- Purpose: take the drive from a low-lying pinion and carry it up to a shaft that stands on top of a fixed post.
- Heights run from the wheel's lower tooth face. The post is 6.4 across and coaxial; a bush flange on it, 6.4 across, ends at 4.8 and takes the thrust.
- Driving pinion: 12 teeth, module 0.3, 20 degrees, shift +0.8, tip 4.55, full teeth from -0.3 to 1.6, centres 9.2 apart. Ratio 49 : 12.
- Driven shaft: a pinion of 9 teeth, module 0.4, 25 degrees, shift +0.5, whose lowest 1.7 is turned to 4.1 across and starts at 4.8. It enters from above.
- Another wheel turns overhead at 6.8; a gear passes over the teeth at 1.7, as near as 5.7 to the axis.
- Side walls stand 7.9 from the axis, an end wall 7.7.
- 0.52 N m at stall, up to 850 rpm, greased. 2,000 a year.

Teeth at the bottom and a shaft at the top, with a post between them, make this wheel a hat. The toothed brim is 1.4 mm thick, which leaves 0.3 mm to the gear above it. The crown is 8.6 mm outside and 7 mm inside, so it clears the post by 0.3 mm all round with a wall of 0.8 mm.

The crown's top is 1.7 mm thick. It rests on the bush flange at 4.8 mm and ends at 6.5 mm, 0.3 mm below the next wheel. Its hole is broached to the shape of the pinion's turned-down teeth with 0.02 mm of play, so the teeth carry the torque. A cone at the mouth leads them in.

Forty-nine teeth with a shift of -0.63 suit the 9.2 mm centres. The 14.9 mm tip circle stays 0.25 mm off the nearest wall.

The piece is 16MnCr5, turned, broached, hobbed and case-hardened. The hat is turned first and then holds the work while its hollow is bored.

The model, in build123d:

```python
"""Second wheel."""

import math
from collections import namedtuple
from build123d import *

Gear = namedtuple("Gear", "module teeth angle shift tip_d")
BACKLASH = 0.012  # off each tooth
PINION_1 = Gear(0.3, 12, 20, 0.8, 4.55)
WHEEL_2 = Gear(0.3, 49, 20, -0.63, 14.9)  # with PINION_1's shift, this opens the centres from 9.15 to 9.2
PINION_2 = Gear(0.4, 9, 25, 0.5, 4.65)
PINION_3 = Gear(0.5, 11, 25, 0.6, 6.9)
STUB_D = {PINION_1: 4.1, PINION_2: 4.1, PINION_3: 6}  # teeth turned down: they key the wheel, which is caught between their shoulder and a bush
STUB_PLAY = 0.02
STUB_RELIEF = 0.8  # of a module, between the stub's root and the wheel's bore
GEAR_GAP, END_PLAY = 0.2, 0.1  # beside and above each wheel; along each shaft
BUSH_FLANGE_T = 0.2
WHEEL_2_T = 1.4
WHEEL_3_T = 2.7
OUTPUT_GEAR_T = 4.8
HAT_D, HAT_BORE, HAT_T = 8.6, 7, 1.7  # the wheel reaches down over the post
CEILING_Z = 34.8
TRAIN_TOP_Z = CEILING_Z - BUSH_FLANGE_T - END_PLAY
WHEEL_3_Z = TRAIN_TOP_Z - WHEEL_3_T
OUTPUT_GEAR_Z = WHEEL_3_Z - GEAR_GAP - END_PLAY - OUTPUT_GEAR_T
WHEEL_2_Z = OUTPUT_GEAR_Z - GEAR_GAP - END_PLAY - WHEEL_2_T
PINION_2_Z = WHEEL_3_Z - GEAR_GAP - END_PLAY - HAT_T
ON_BASE = (Align.CENTER, Align.CENTER, Align.MIN)
HANGING = (Align.CENTER, Align.CENTER, Align.MAX)


def polar(radius, angle):
    return radius * math.cos(angle), radius * math.sin(angle)


def root_d(gear):
    return gear.module * (gear.teeth - 2.5 + 2 * gear.shift)


def teeth_outline(gear, tip=None, root=None, thicker=0):
    """Involute teeth between two diameters, the first one on +x."""
    alpha = math.radians(gear.angle)
    tip_r, root_r = (tip or gear.tip_d) / 2, (root or root_d(gear)) / 2
    base_r = gear.module * gear.teeth / 2 * math.cos(alpha)
    foot_r = max(base_r, root_r)
    pitch = 2 * math.pi / gear.teeth
    at_base = (math.pi / 2 + 2 * gear.shift * math.tan(alpha) + (thicker - BACKLASH) / gear.module) / gear.teeth + math.tan(alpha) - alpha
    flank = [(r, at_base - math.tan(math.acos(base_r / r)) + math.acos(base_r / r)) for r in (foot_r, 0.6 * foot_r + 0.4 * tip_r, tip_r)]
    at_foot, at_tip = flank[0][1], flank[-1][1]
    with BuildSketch() as outline:
        with BuildLine():
            for middle in (k * pitch for k in range(gear.teeth)):
                for side in (-1, 1):
                    ThreePointArc(*[polar(r, middle + side * half) for r, half in flank])
                    if foot_r > root_r:
                        Line(polar(root_r, middle + side * at_foot), polar(foot_r, middle + side * at_foot))
                ThreePointArc(*[polar(tip_r, middle + turn) for turn in (-at_tip, 0, at_tip)])
                ThreePointArc(*[polar(root_r, middle + turn) for turn in (at_foot, pitch / 2, pitch - at_foot)])
        make_face()
    return outline.sketch


def stub_bore(pinion):
    return round(root_d(pinion) + STUB_RELIEF * pinion.module, 1)


def socket_mouth(pinion):
    """Radius of the chamfer that leads the stub in."""
    return STUB_D[pinion] / 2 - STUB_PLAY


def stub_socket(pinion):
    """The toothed hole by which a wheel sits on its pinion."""
    return teeth_outline(pinion, STUB_D[pinion] + STUB_PLAY, stub_bore(pinion), STUB_PLAY)


def socket_for(pinion, depth):
    """What the stub takes out of a wheel, with a lead-in for the wheel's inner teeth; origin in the mouth."""
    mouth = socket_mouth(pinion)
    with BuildPart() as socket:
        extrude(stub_socket(pinion), -depth)
        Cone(mouth / 2, mouth, mouth / 2, align=HANGING)
    return socket.part


crown = PINION_2_Z - WHEEL_2_Z
with BuildPart() as wheel:
    extrude(teeth_outline(WHEEL_2), WHEEL_2_T)
    Cylinder(HAT_D / 2, crown + HAT_T, align=ON_BASE)
    Cylinder(HAT_BORE / 2, crown, align=ON_BASE, mode=Mode.SUBTRACT)
    with Locations((0, 0, crown + HAT_T)):
        add(socket_for(PINION_2, HAT_T), mode=Mode.SUBTRACT)

result = wheel.part
```
